Turning this part on a fixed pin shifts a shear's beam sideways and so sets the blade gap. Distances are from the frame's inner face, going inward.

- Pin: 69.97 mm journal with a 3 mm fillet at its step, which is at 19 mm. A keeper plate lies at 85.3 mm.
- Gear sector: 19 mm thick, from 4 to 23 mm, with a 95 mm H9 bore that must run true to the pin. It is held by three M8 screws on a 120 mm circle, at 60°, 180° and 300° anticlockwise from the upward line at mid travel, seen from outside the frame. They reach 10 mm beyond it. An 8 mm dowel sits at 120° on the same circle.
- Beam bearing: 100 mm bore, 50 mm wide, from 35 to 85 mm. Only its inner ring, 116 mm outside, may be touched.
- A turn of 20° either way from mid travel must move the bearing 0.40 mm sideways.
- A cut loads it with 100 kN and must not turn it, at a friction of 0.1.
- Greased weekly through the pin. 500 a year, without casting patterns.

The offset follows from the motion: 0.40 / sin 20° = 1.17 mm, pointing up at mid travel, where the sideways motion is most even. Over the pin's 35 mm radius that is 0.033, well under the friction of 0.1, so the cut can't turn it.

Ductile iron slides well on greased steel, and the mean pressure in the bore is only about 23 MPa. It comes as hollow bar, so no pattern is needed. Bore, register and collar are turned in one chucking, which keeps the gear true to the pin. The bearing's seat follows in offset jaws.

The 94.94 mm register centres the sector. A 136 mm collar, 10 mm thick, takes the three threads and the dowel. Beyond it a 108 mm step, 2 mm high, meets the inner ring only and holds the collar off the outer one. The seat is 100.02 mm, a light press fit that leaves the bearing some clearance. At mid-width of the bearing the wall is 13.8 mm at its thinnest. A 3.5 mm chamfer at the bore's mouth clears the pin's fillet.

CAD program (CadQuery, mm):

```python
"""Eccentric. The register that centres the sector runs true to the bore; the bearing's seat and abutment are offset.

z = 0 is the collar's face against the sector, 23 mm from the frame's inner face; +z runs back towards the frame, +x along the offset.
"""

import cadquery as cq
from math import cos, radians, sin

RUN = 0.06
DOWEL_TIGHT = 0.02
EDGE, LEAD = 0.5, 1  # chamfers: broken edge, lead-in
SCREW = 8
TICKS, TICK_STEP, GAP_PER_TICK = 17, 20, 0.05
TRAVEL = (TICKS - 1) * TICK_STEP
PINION_TEETH = 18
WHEEL_TEETH = 144
SECTOR_BORE = 95
PIVOT_D = 70
PIVOT_FILLET = 3
BEARING_BORE = 100
BEARING_W = 50
BEARING_TIGHT = 0.02  # a light seat, between k5 and m5: the ring's own bore lies up to 0.02 under size
REGISTER_L, COLLAR_D, COLLAR_T, ABUTMENT_D, ABUTMENT_L, RUN_OUT_D = 4, 136, 10, 108, 2, 75  # steps of the eccentric
COLLAR_CIRCLE, COLLAR_SCREWS, COLLAR_DOWEL = 120, (60, 180, 300), 120  # angles from the offset
DOWEL_D = 8
RATIO = WHEEL_TEETH / PINION_TEETH
SWING = TRAVEL / RATIO
GAP = (TICKS - 1) * GAP_PER_TICK  # the bearing's whole sideways travel, half of it either way from mid travel
OFFSET = round(GAP / 2 / sin(radians(SWING / 2)), 2)  # upright at mid travel
STAND_OFF = COLLAR_T + ABUTMENT_L  # of the bearing from the sector
ECCENTRIC_L = STAND_OFF + BEARING_W
PIVOT_CHAMFER = PIVOT_FILLET + EDGE


def polar(radius, *angles):
    return [(radius * cos(radians(angle)), radius * sin(radians(angle))) for angle in angles]


SECTOR_BOLTS = polar(COLLAR_CIRCLE / 2, *COLLAR_SCREWS)
DOWEL = polar(COLLAR_CIRCLE / 2, COLLAR_DOWEL)[0]

register, seat = SECTOR_BORE - RUN, BEARING_BORE + BEARING_TIGHT

register_step = cq.Workplane("XY").circle(register / 2).extrude(REGISTER_L).faces(">Z").edges().chamfer(EDGE)
collar = cq.Workplane("XY").circle(COLLAR_D / 2).extrude(-COLLAR_T).faces(">Z").edges().chamfer(EDGE)
abutment = cq.Workplane("XY", origin=(OFFSET, 0, -COLLAR_T)).circle(ABUTMENT_D / 2).extrude(-ABUTMENT_L)
bearing_seat = (
    cq.Workplane("XY", origin=(OFFSET, 0, -STAND_OFF))
    .circle(seat / 2)
    .extrude(-BEARING_W)
    .faces("<Z")
    .edges()
    .chamfer(LEAD)
)
run_out = cq.Workplane("XY", origin=(OFFSET, 0, -ECCENTRIC_L)).circle(RUN_OUT_D / 2).extrude(LEAD)

eccentric = (
    collar.union(register_step)
    .union(abutment)
    .union(bearing_seat)
    .cut(run_out)
    .faces(">Z")
    .workplane(origin=(0, 0, 0))
    .cskHole(PIVOT_D, PIVOT_D + 2 * PIVOT_CHAMFER, 90)
    .pushPoints(SECTOR_BOLTS)
    .hole(SCREW)
    .pushPoints([DOWEL])
    .hole(DOWEL_D - DOWEL_TIGHT)
)

result = eccentric
```
